Three tubes connect the chamber of a vacuum drying oven to its pump, its vent and its gauge. Each needs a joint at the chamber's back wall, so 2,400 are wanted a year. Distances run outward from the wall's outer face.
- Wall: 3 mm 316L with a 14.2 mm hole.
- Tube: 10 mm outside, 8 mm bore, held by a ferrule in a 24° cone and an M16 × 1.5 nut. The tube stands 10 mm deep in the joint.
- The nut is 15 mm long, and 8 mm of it lies over the joint.
- Behind the wall the tube turns aside with a 20 mm bend radius, its centreline 56 mm out.
- Vacuum to 0.67 mbar, up to 250 °C, with water and solvent vapour passing through.
- The tube must come off for service; the joint at the wall never does.

One end is permanent and the other must open, so the stub is welded to the wall and carries a compression end for the tube. Turning it in one piece from 316L bar leaves no extra joint to leak. The steel welds to the chamber and bears the vapours; it is passivated afterwards.

A 14 mm spigot, 3 mm long, fills the hole and ends flush with the wall's inner face, where the weld can seal it without a pocket. An 18 mm collar stops against the outside and squares the stub up.

The outer end is 16 mm across for the nut's thread, with a relief at its root. Inside are the 24° cone and a 10.1 mm socket. The tube lands on a shoulder 10 mm deep, and the 8 mm bore carries on at the tube's own size.

The stub stands 20 mm out. With 7 mm of nut beyond it, the joint ends at 27 mm, 9 mm before the tube starts to bend at 56 − 20 = 36.

The model, in FreeCAD:

```python
"""Port stub."""

import math
import FreeCAD as App
import Part
from FreeCAD import Vector

WALL = 3
STUB_L = 20
STUB_D = 18
STUB_SPIGOT_D = 14
TUBE_D = 10
TUBE_WALL = 1
NIPPLE_D = 16
NIPPLE_L = 12
SOCKET_DEPTH = 10
CONE_L = 5
CONE_ANGLE = 12
TUBE_BORE, SOCKET_R = TUBE_D - 2 * TUBE_WALL, TUBE_D / 2 + 0.05


def turned(*points):
    """The half section (r, z) of a round piece."""
    corners = [Vector(r, 0, z) for r, z in points]
    return Part.Face(Part.makePolygon(corners + corners[:1]))


def cone_r(z):
    """The radius of a compression end's cone, z from its mouth."""
    return SOCKET_R + (CONE_L + z) * math.tan(math.radians(CONE_ANGLE))


def nipple(mouth, way, length=NIPPLE_L):
    """A compression end (r, z): from the thread's relief, over the mouth, to the floor of the tube's socket."""
    r = NIPPLE_D / 2
    steps = [(r - 1.1, -length), (r - 1.1, 2.5 - length), (r, 3.5 - length), (r, -1), (r - 1, 0), (cone_r(0), 0), (SOCKET_R, -CONE_L), (SOCKET_R, -SOCKET_DEPTH)]
    return [(radius, mouth + way * z) for radius, z in steps]


root = [(TUBE_BORE / 2, -WALL), (STUB_SPIGOT_D / 2, -WALL), (STUB_SPIGOT_D / 2, 0), (STUB_D / 2, 0), (STUB_D / 2, STUB_L - NIPPLE_L)]
section = turned(*root, *nipple(STUB_L, 1), (TUBE_BORE / 2, STUB_L - SOCKET_DEPTH))

result = section.revolve(Vector(0, 0, 0), Vector(0, 0, 1), 360)
Part.show(result)
```
